A flying-wing UAV travels in a hard case. Its centre section, 5.6 kg with batteries, lies back down in the case's tub on two supports, one near each end.

Measured from the section's trailing edge (y forward) and its flat belly (z up):
- At the support, the leading edge is at y = 348, z = −11. The curved back is deepest at y = 243, z = −47, and runs out to a 2 mm trailing edge, which must carry nothing. Per millimetre outward along the span, the leading edge runs back 0.41 mm and the deepest line rises 0.07 mm.
- The tub's floor is at z = −88, its end wall at y = 566. An inside radius of 28 joins them. The supports are glued to the floor.
- Wing panels are stowed above z = 50.
- With the case shut, a foam block in the lid holds the belly down above each support.
- The case is carried and stood with that end wall down, so the section's weight then acts toward the leading edge.
- The section must lift straight out.
- Paint must not be marked.
- 200 a year.

The support has to carry the back when the case lies flat and the leading edge when it stands. One bed does both if it slants with the wing, so I cut it from 25 mm foam sheet, which needs no more than two templates and is kind to paint. The outline is laser-cut and the bed is cut with a hot wire.

The bed follows the wing's back across the whole thickness of the sheet from y = 60 forward, so the thin trailing edge hangs free. Two beds of about 288 × 25 mm carry 55 N, or 4 kPa. Under the deepest point 40 mm of foam remains.

Ahead of the leading edge the foam rises to 14 mm above the belly, then slopes down to y = 564, 2 mm short of the end wall. That block takes the weight when the case stands. Its lower corner has a 30 mm radius to clear the tub's. Everything above the bed is open, so the section lifts out.

The bed slants because the leading edge runs back 10 mm across the sheet. Cut square, with the profile of the sheet's middle, the foam would be 5 mm too tight on the inner side and 5 mm clear on the outer, and the standing weight would bear on one edge. So the bed meets the leading edge at y = 352.8 on the inner side and at y = 342.5 on the outer, and its deepest line rises 1.7 mm between them. The wing's back is straight from one side of the sheet to the other, so the wire cuts the bed in one pass along two plywood templates, the inner section and the outer, with marks that keep its ends in step. That makes left and right pieces, 100 of each a year. The model is the right one, and the left is its mirror image.

The model, in CadQuery:

```python
"""Tub cradle. Here x is the brief's y (forward from the trailing edge), y is its z (up from the belly), and z runs outward through the sheet, along the span."""

import math
import cadquery as cq

TAIL = 2.1  # thickness of the trailing edge, with its bond line
CREST = 0.3  # place of the deepest point, as a share of the chord
REFLEX = 3  # the back runs out level with the belly, so that the wing trims without a tail
HEAVY_PLY = 6
JOINT_X = 409
AXIS_Z = -11  # the leading edge and the propeller shaft lie this far under the belly
ROOT_ROW = (30, 497, 0, -AXIS_Z, 72)
JOINT_ROW = (JOINT_X, 340, 0, -AXIS_Z, 46)
FIREWALL_Y = 445
FOAM_T = 25
MOTOR_L = 60
MOUNT_T = 6
MOUNT_Y = FIREWALL_Y + HEAVY_PLY
MOTOR_Y = MOUNT_Y + MOUNT_T
HUB_FOOT = 2
HUB_PLATE = 2
HUB_Y = MOTOR_Y + MOTOR_L + HUB_FOOT
SPINNER_Y = HUB_Y + HUB_PLATE
SPINNER_L = 41
CASE_DEPTH = 146
CASE_WALL = 2.2
CASE_EDGE = 30
STOW_DEPTH = 56
CRADLE_X = 378


def on_section(row, t):
    """A point (y, z) of the section's back, from the nose (t = 0) to the trailing edge."""
    _, front, rear, nose, depth = row
    chord = front - rear
    if t < 0.4:
        turn = t / 0.4 * math.pi / 2
        return front - CREST * chord * (1 - math.cos(turn)), -nose - (depth - nose) * math.sin(turn)
    v = (t - 0.4) / 0.6
    return front - chord * (CREST + (1 - CREST) * v), -TAIL - (depth - TAIL) * (1 - REFLEX * v * v + (REFLEX - 1) * v**3)


def contour(row, steps):
    """Back of one row, from the nose to the trailing edge."""
    return [on_section(row, k / steps) for k in range(steps + 1)]


def contour_at(x, steps=20):
    """The same anywhere along the centre section; the surface is ruled from row to row."""
    a, b = ROOT_ROW, JOINT_ROW
    f = (x - a[0]) / (b[0] - a[0])
    return [(p[0] + f * (q[0] - p[0]), p[1] + f * (q[1] - p[1])) for p, q in zip(contour(a, steps), contour(b, steps))]


TUB_FLOOR = STOW_DEPTH + CASE_WALL - CASE_DEPTH


def open_section(x):
    """Outline of what is open above the bed at x: along the wing's back, and straight up from its ends past the foam's top."""
    back = contour_at(x)
    return (
        cq.Workplane("XY", origin=(0, 0, x - CRADLE_X))
        .spline(back, parameters=list(range(len(back))))
        .lineTo(back[-1][0], CRADLE_TOP + 1)
        .lineTo(back[0][0], CRADLE_TOP + 1)
        .close()
        .val()
    )


STOW_SPAN = (-2, SPINNER_Y + SPINNER_L + 2)  # from end to end of the packed aircraft, with 2 to spare; the cradle uses only the front end
CRADLE_REAR = 60
CRADLE_TOP = 14

bed, front = contour_at(CRADLE_X + FOAM_T / 2), STOW_SPAN[1]

# the bed slants with the swept wing; the cut runs on 1 past both sides of the sheet
opening = cq.Solid.makeLoft([open_section(x) for x in (CRADLE_X - 1, CRADLE_X + FOAM_T + 1)], True)

# the right one; the centre section's back lies on this and its mirror image
cradle = (
    cq.Workplane("XY")
    .polyline([
        (CRADLE_REAR, TUB_FLOOR),
        (front, TUB_FLOOR),
        (front, TUB_FLOOR + CASE_EDGE + 10),
        (bed[0][0] + 2 * FOAM_T, CRADLE_TOP),
        (CRADLE_REAR, CRADLE_TOP),
    ])
    .close()
    .extrude(FOAM_T)
    .edges("|Z and >X and <Y")
    .fillet(CASE_EDGE)
    .cut(cq.Workplane(obj=opening))
)

result = cradle
```
